Above the nut holder of a robot's vertical shaft we need a part that keeps the lower stop together and holds the nose of the plastic cover. z = 0 is the holder's top face.

- Holder: centring boss 61.8 across, 2.5 high; three M4 threads on a 74 circle from 30°.
- On the boss stands a urethane spring, 45 × 58 × 22. On the spring lies a cap, 61.5 across, 6 thick, which slides down when struck. The cap must be held at z 30, squeezing the spring 0.5.
- A collar 36 across comes down through the part onto the cap.
- The cover's nose rests at z 71, and is 56 across inside there. A ring with an M50 × 1.5 thread, reaching 10 down, clamps it at 5 N m.

The blow passes through the spring into the holder. Quantity: 500 a year.

The part guides and retains; the blow itself goes through the spring into the holder. Light walls are enough, and it is turned from 6061-T6.

The lower bell is bored 62. It centres on the holder's boss and gives the cap 0.25 mm all round to slide. A shoulder at z 30 holds the cap and preloads the spring. Above it the bore is 48.5, which passes the 36 mm collar, and the top 13 mm are threaded M50 × 1.5 for the ring.

Outside, the upper part is 55 across to enter the cover's 56 mm nose, leaving 2.5 mm of wall outside the thread. The bell is 66, with 2 mm walls. The flange is 82 across and 4 thick; its screw heads clear the bell by 0.5 mm.

The model, in build123d:

```python
"""Stop sleeve. The holder's top face, z = 0 in the brief, lies at z = 89 here."""

import math
from collections import namedtuple
from build123d import *

UP = (0, 0, 1)
DOWN = (0, 0, -1)
PITCH = {3: 0.5, 4: 0.7, 5: 0.8, 6: 1, 8: 1.25, 10: 1.5, 16: 2}  # ISO metric coarse
CLEAR = {3: 3.4, 4: 4.5, 5: 5.5, 6: 6.6, 8: 9, 10: 11}  # ISO 273 medium
LEAD_IN = 0.5
Holes = namedtuple("Holes", "kind d depth at way")


def circle_of(pcd, count, z, start=0, centre=(0, 0)):
    turns = [math.radians(start + 360 * k / count) for k in range(count)]
    return [(centre[0] + pcd / 2 * math.cos(t), centre[1] + pcd / 2 * math.sin(t), z) for t in turns]


def drilled_depth(holes):
    """How deep the full diameter of the drill goes."""
    return holes.depth + {"blind": 2 * PITCH.get(holes.d, 0), "ream": 1}.get(holes.kind, 0)


COVER_WALL = 3
TURRET_TOP = 163
NOSE_THREAD, NOSE_PITCH, NOSE_SPIGOT = 50, 1.5, 13  # the ring screws into the stop sleeve, and so holds the cover's nose
HOLDER_PLATE = (70, 89)
HOLDER_BOSS = (62, 91.5)
BUMPER = (45, 58, 22)
BUMPER_PRELOAD = 0.5
BUMPER_CAP = 6
SLEEVE_D, SLEEVE_BELL, SLEEVE_FLANGE, SLEEVE_PCD = 55, 66, (82, 4), 74


class Drilled(BasePartObject):
    """A set of holes, cut from the part that is being built; mouth is a chamfer on their edges."""

    def __init__(self, holes, mouth=0):
        down = lambda d, depth, top=0.0: Solid.make_cylinder(d / 2, depth + top, Plane((0, 0, -depth)))
        hole = down(holes.d, holes.depth + (1 if holes.kind in ("drill", "tap", "bore") else 0), LEAD_IN)
        mouth = LEAD_IN if holes.kind in ("bore", "seat") else mouth
        if mouth:
            hole = hole.fuse(cone((0, 0), holes.d / 2, holes.d / 2 + mouth + LEAD_IN, -mouth, LEAD_IN))
        if holes.kind in ("blind", "ream"):
            hole = hole.fuse(down(holes.d - PITCH[holes.d] if holes.kind == "blind" else holes.d - 0.2, drilled_depth(holes)))
        super().__init__(Part([Plane(p, z_dir=holes.way).location * hole for p in holes.at]), mode=Mode.SUBTRACT)


def lathe_section(points):
    """The half section of a round piece from its corners (radius, z)."""
    return Face(Wire.make_polygon([(r, 0, z) for r, z in points]))


def steps(*rows, edge=LEAD_IN, inside=False):
    """The outline of stepped diameters, rows (d, from, to) with z rising; the corners that stand out get a chamfer."""
    way, points = (1 if inside else -1), []
    for k, (d, low, high) in enumerate(rows):
        for z, other, along in ((low, rows[k - 1] if k else None, 1), (high, rows[k + 1] if k + 1 < len(rows) else None, -1)):
            proud = other is None or way * (other[0] - d) > 2 * edge
            points += [(d / 2 + way * edge, z), (d / 2, z + along * edge)][::along] if proud and edge else [(d / 2, z)]
    return points


def turned(outside, inside=None):
    return lathe_section(outside + (inside[::-1] if inside else [(0, outside[-1][1]), (0, outside[0][1])]))


def cone(at, r_low, r_high, low, high):
    return Solid.make_cone(r_low, r_high, high - low, Plane((at[0], at[1], low)))


HOLDER_SLEEVE_HOLES = Holes("blind", 4, 9.5, circle_of(SLEEVE_PCD, 3, HOLDER_PLATE[1], 30), UP)
BUMPER_TOP = HOLDER_BOSS[1] + BUMPER[2] - BUMPER_PRELOAD
SLEEVE_SHOULDER = BUMPER_TOP + BUMPER_CAP
SLEEVE_Z = (HOLDER_PLATE[1], HOLDER_PLATE[1] + SLEEVE_FLANGE[1], SLEEVE_SHOULDER + 3, TURRET_TOP - COVER_WALL)
SLEEVE_THREAD = SLEEVE_Z[3] - NOSE_SPIGOT
SLEEVE_BORES = [(HOLDER_BOSS[0], SLEEVE_Z[0], SLEEVE_SHOULDER), (NOSE_THREAD - NOSE_PITCH, SLEEVE_SHOULDER, SLEEVE_THREAD), (NOSE_THREAD, SLEEVE_THREAD, SLEEVE_Z[3])]
SLEEVE_OUTSIDE = steps((SLEEVE_FLANGE[0], *SLEEVE_Z[:2]), (SLEEVE_BELL, *SLEEVE_Z[1:3]), (SLEEVE_D, *SLEEVE_Z[2:]))
SLEEVE_HOLES = Holes("drill", CLEAR[4], SLEEVE_FLANGE[1], HOLDER_SLEEVE_HOLES.at, DOWN)
outline = (SLEEVE_OUTSIDE, steps(*SLEEVE_BORES, edge=0.3, inside=True))
holes = [SLEEVE_HOLES]

with BuildPart() as piece:
    revolve(turned(*outline), Axis.Z)
    for each in holes:
        Drilled(each)

result = piece.part
```
